Two micro servos lie in an open-topped box in the neck of an animatronic head. This part closes the box, holds the servos down and ties the box to the neck's central pin.

- Box rim: 130 mm wide, from y = -23 to y = 12, with 10 mm radii at the two front corners. Datum: the neck pin's axis, y to the rear.
- The servos' upper sides and the pin's end lie level with the rim.
- Threads for M3 x 6 pan-head screws: at (0, 0) in the pin, and at (±55.5, -8) in the box, where the inserts are 4 mm long.
- Each screw clamps with 250 N. Lifting the product by its head puts 25 N on the middle one.
- Servo cranks sweep 0.5 mm ahead of the front edge, so nothing may project there.
- At the rear a lug of the box, 25 mm wide about x = 0, rises 22.4 mm above the rim. Its front face lies at y = 12.
- It comes off for servo repairs.
- Needed: 200 a year.

Rim, servos and pin end are all level, so a plain flat plate touches everything it must hold. It follows the box's outline at the sides and at the front, where the cranks pass 0.5 mm from the edge. At the rear the box's own outline, y = 12, leaves no gap to the lug: a lid that prints slightly too deep jams there, or is pushed toward the cranks. So the lid's rear edge lies at y = 11.7, which gives 0.3 mm of clearance.

The plate is PLA, 3 mm thick, printed flat and solid so that it does not creep thin under the screws. Each head sits in a 6 mm seat, 1 mm deep. That leaves 2 mm of plastic under the head and 4 mm of an M3 x 6 screw below the plate, which fills the 4 mm inserts. Without the seats only 3 mm would engage.

Under a 5.6 mm head with a 3.4 mm hole, 250 N presses on 15.6 mm², or 16 MPa. The lifting load shears π x 5.6 x 2 = 35 mm² at 0.7 MPa. A 0.3 mm chamfer round the lower edge takes off the spread of the first printed layer.

The model, in FreeCAD:

```python
"""Box lid."""

import math

import FreeCAD as App
import Part
from FreeCAD import Vector

RUN = 0.3
M3_CLEAR = 3.4
BOX_W = 130
BOX_FRONT = -23
BOX_REAR = 12
LID_REAR = BOX_REAR - RUN  # clear of the box's lug
BOX_R = 10
LID_T = 3
LID_SINK = 1
LID_SCREWS, LID_SEAT_D = [(s * 55.5, -8) for s in (1, -1)], 6
UP = Vector(0, 0, 1)


def bore(at, out, d, depth):
    """A hole from a face whose normal is out."""
    return Part.makeCylinder(d / 2, depth, at, -out)


def lid_outline():
    """The box's outline, but short of the lug at the rear."""
    x = BOX_W / 2
    k = BOX_R * (1 - math.sqrt(0.5))
    rear_left = Vector(-x, LID_REAR, 0)
    rear_right = Vector(x, LID_REAR, 0)
    left = Vector(-x, BOX_FRONT + BOX_R, 0)
    right = Vector(x, BOX_FRONT + BOX_R, 0)
    front_left = Vector(-x + BOX_R, BOX_FRONT, 0)
    front_right = Vector(x - BOX_R, BOX_FRONT, 0)
    edges = [
        Part.LineSegment(front_left, front_right),
        Part.Arc(front_right, Vector(x - k, BOX_FRONT + k, 0), right),
        Part.LineSegment(right, rear_right),
        Part.LineSegment(rear_right, rear_left),
        Part.LineSegment(rear_left, left),
        Part.Arc(left, Vector(-x + k, BOX_FRONT + k, 0), front_left),
    ]
    return Part.Face(Part.Wire([e.toShape() for e in edges]))


lid = lid_outline().extrude(UP * LID_T)
lid = lid.makeChamfer(RUN, [e for e in lid.Edges if e.CenterOfMass.z < 0.01])
for x, y in LID_SCREWS + [(0, 0)]:
    lid = lid.cut(bore(Vector(x, y, LID_T), UP, M3_CLEAR, LID_T))
    lid = lid.cut(bore(Vector(x, y, LID_T), UP, LID_SEAT_D, LID_SINK))

result = lid
Part.show(result)
```
